A sloping operator console stands on the end wall of a vehicle. Above its door a strip is missing. It has to close the gap, stop the door and give the door's two locks something to catch.

Datum: the end wall at floor level, y outward, z up.
- The console's top is level at z = 245 and starts at the wall.
- The door is 2 mm thick and leans 30° from the vertical, top toward the wall. The upper edge of its back face lies at y = 11.3, z = 240.8.
- The lock axes lie 29 mm below the door's upper edge, 310 mm apart. Each has a nut 31 mm across its corners behind the door. The cams catch between 16.5 and 26 mm above the axis and grip 4 mm, door included.
- The steel side cheeks are 406 mm apart inside and can be welded.
- Closed by hand, indoors; 100 needed yearly.

The cams grip 4 mm and the door takes 2 mm of that, so the strip is 2 mm sheet. DC01 folds and welds well, and one laser cut and one bend make the piece.

It is 406 mm long, to fit between the cheeks. From the wall it runs level for about 9 mm, then turns down by 60° into the plane behind the door. The bend has a 2 mm inside radius. This lip is about 16 mm deep. Its upper part closes the gap, and its lower 11 mm lie behind the door, which shuts against them.

The lip ends 18 mm above the lock axes. That clears the nuts by about 2 mm and still gives each cam 8 mm to catch. So one fold does the work of a cover, a door stop and two strikers.

The model, in CadQuery:

```python
"""Console top. The origin lies on the end wall at floor level, midway between the cheeks; here y runs into the vehicle, so the piece lies at negative y."""

import math
import cadquery as cq

BODY_L = 1620
SKIN_T = 2
CONSOLE_W = 410
CONSOLE_TOP = 245
DOOR_LEAN = 30
DOOR_Y = -906
DOOR_Z = 98
DOOR_LOCKS = [(-155, 137), (155, 137)]


def door_point(s, n):
    """(y, z) of the place s up the door and n out of it."""
    lean = math.radians(DOOR_LEAN)
    return DOOR_Y + s * math.sin(lean) - n * math.cos(lean), DOOR_Z + s * math.cos(lean) + n * math.sin(lean)


def wall_point(s, n):
    y, z = door_point(s, n)
    return y + BODY_L / 2, z


def bend_point(z, n):
    """(y, z) of the place at height z and n out of the door."""
    return wall_point((z - door_point(0, n)[1]) / math.cos(math.radians(DOOR_LEAN)), n)


LIP_S = DOOR_LOCKS[0][1] + 18

outer = bend_point(CONSOLE_TOP, -SKIN_T)
inner = bend_point(CONSOLE_TOP - SKIN_T, -2 * SKIN_T)

brow = (
    cq.Workplane("YZ")
    .polyline([
        (0, CONSOLE_TOP),
        outer,
        wall_point(LIP_S, -SKIN_T),
        wall_point(LIP_S, -2 * SKIN_T),
        inner,
        (0, CONSOLE_TOP - SKIN_T),
    ])
    .close()
    .extrude(CONSOLE_W / 2 - SKIN_T, both=True)
    .edges(cq.selectors.NearestToPointSelector((0, *outer)))
    .fillet(2 * SKIN_T)
    .edges(cq.selectors.NearestToPointSelector((0, *inner)))
    .fillet(SKIN_T)
)

result = brow
```
